Design the visible moving rod of a hospital-bed actuator, which slides 200 mm through a plastic guide bush of 26.2 mm bore with an O-ring for 26 mm, and is wiped down with the bed. At its inner end a steel sleeve with an M23 x 1 external thread enters 12 mm; at its outer end a fork with a 20 mm spigot of the same thread is screwed in over a 2.5 mm sealing ring, and the two shoulders that these parts form are 244 mm apart. Inside runs a 21.7 mm ring on the tip of the drive screw. The rod carries 6,000 N push and 4,000 N pull without side load, in a column that is 600 mm long between its pins; 20,000 a year.

Seal, wiping and sight all ask for a smooth surface that doesn't rust, so I use precision tube in stainless 304, blackened. The drawn outside needs no machining. The size is 26 x 22 mm: it fits the bush and leaves the inner ring 0.15 mm all round.

The length is 244 less the 2.5 mm ring, 241.5 mm. Both ends are faced and threaded inside, 21 mm deep, which takes the fork's spigot with room to spare. They are alike, so the rod can't be fitted the wrong way round.

Under the thread 1.5 mm of wall remains: 6,000 / 115 mm² = 52 MPa. Treated as a plain column over the full 600 mm, the tube buckles at π² x 193,000 x 10,930 / 600² = 58 kN, so the threads and the seal set the diameter, not the load. Small cones at the outer edges spare the O-ring.

The part in CadQuery (millimetres):

```python
"""Push rod."""

import cadquery as cq

STROKE = 200
OVERRUN = 3.5  # from each end of the stroke to its hard stop
NUT_HOME = 112
NUT_BODY = 29
NUT_L = 41
GUIDE_X = NUT_HOME + STROKE + NUT_L + OVERRUN
GUIDE_L = 5
ROD_D, ROD_BORE, RING_T = 26, 22, 2.5
ROD_THREAD = 23
ROD_THREAD_L = 21
SPIGOT_L = 20
ROD_L = GUIDE_X + GUIDE_L + OVERRUN + SPIGOT_L - RING_T - NUT_HOME - NUT_BODY


def turned(points):
    """An outline of (radius, z) revolved about z."""
    return cq.Workplane("XZ").polyline(points).close().revolve(360, (0, 0), (0, 1))


out, bore, thread = ROD_D / 2, ROD_BORE / 2, ROD_THREAD / 2

result = turned([(thread, 0), (out - 0.3, 0), (out, 0.8), (out, ROD_L - 0.8), (out - 0.3, ROD_L), (thread, ROD_L), (thread, ROD_L - ROD_THREAD_L),
               (bore, ROD_L - ROD_THREAD_L), (bore, ROD_THREAD_L), (thread, ROD_THREAD_L)])
```
